- Removable shelf for a vacuum drying oven. It carries 9 kg, spread out, in trays up to 380 mm square, and must keep them from sliding off.
- The chamber is 457 mm wide and deep. Ledges on both side walls reach 24 mm inward and run from 14 to 394 mm behind the mouth.
- Beside the ledges, the rails leave 454.6 mm between them. The shelf must still slide when it is at 250 °C and the walls are cold.
- Levels are 32 mm apart. At the top level, stops hang over the shelf's sides 16 mm above the ledge.
- Heat reaches the load by radiation and through the ledges, as there is no air at 67 Pa.
- Mild solvent vapours; wiped with alcohol; lifted in and out by hand.
- One is supplied with each oven: 500 a year.

In a vacuum the shelf itself has to bring heat from the ledges to the trays. Aluminium conducts about eight times better than stainless, and at 0.9 kg the shelf is easy to lift. It stays bare, with no coating to give off gas.

It is a tray of 1.5 mm sheet, laser-cut and folded, 451.7 × 438 mm. At 250 °C it grows by 452 × 25×10⁻⁶ × 230 = 2.6 mm in width, less than its 2.9 mm of play between the rails.

A rim 13 mm high on all four sides holds the trays and stiffens the sheet. It passes 3 mm under the stops of the top level. The corners are left open, so nothing needs welding.

The ledges are 409 mm apart. If the front and back rims carried the 9 kg alone, they would see (45 × 409 / 8) / (1.5 × 13² / 6) = 54 MPa. The floor takes a share, but hot aluminium creeps, so sag at 250 °C has to be tested.

The part in CadQuery (millimetres):

```python
"""Shelf. The origin is at the middle of its underside; x runs across the chamber, y along its depth"""

import cadquery as cq

CHAMBER = 457
RAIL_T = 1.2
SHELF_D, SHELF_H, SHELF_T, SHELF_PLAY = 438, 13, 1.5, 2.9  # the play outlasts heat and vacuum
SHELF_W = CHAMBER - 2 * RAIL_T - SHELF_PLAY


def folded(plane, width, length, thickness, rim):
    """Channel of bent sheet, open at the top, centred along the normal of the plane."""
    x, bend = width / 2, 2 * thickness
    return (
        cq.Workplane(plane)
        .moveTo(-x, rim)
        .lineTo(-x, bend)
        .tangentArcPoint((bend, -bend))
        .lineTo(x - bend, 0)
        .tangentArcPoint((bend, bend))
        .lineTo(x, rim)
        .lineTo(x - thickness, rim)
        .lineTo(x - thickness, bend)
        .tangentArcPoint((-thickness, -thickness))
        .lineTo(bend - x, thickness)
        .tangentArcPoint((-thickness, thickness))
        .lineTo(thickness - x, rim)
        .close()
        .extrude(length / 2, both=True)
    )


def pan(width, height, thickness, rim):
    """Sheet on z = 0 with a flange folded up on each side."""
    bend = 2 * thickness
    sides = folded("XZ", width, height - 2 * bend, thickness, rim)
    ends = folded("YZ", height, width - 2 * bend, thickness, rim)
    return sides.union(ends)


result = pan(SHELF_W, SHELF_D, SHELF_T, SHELF_H)
```
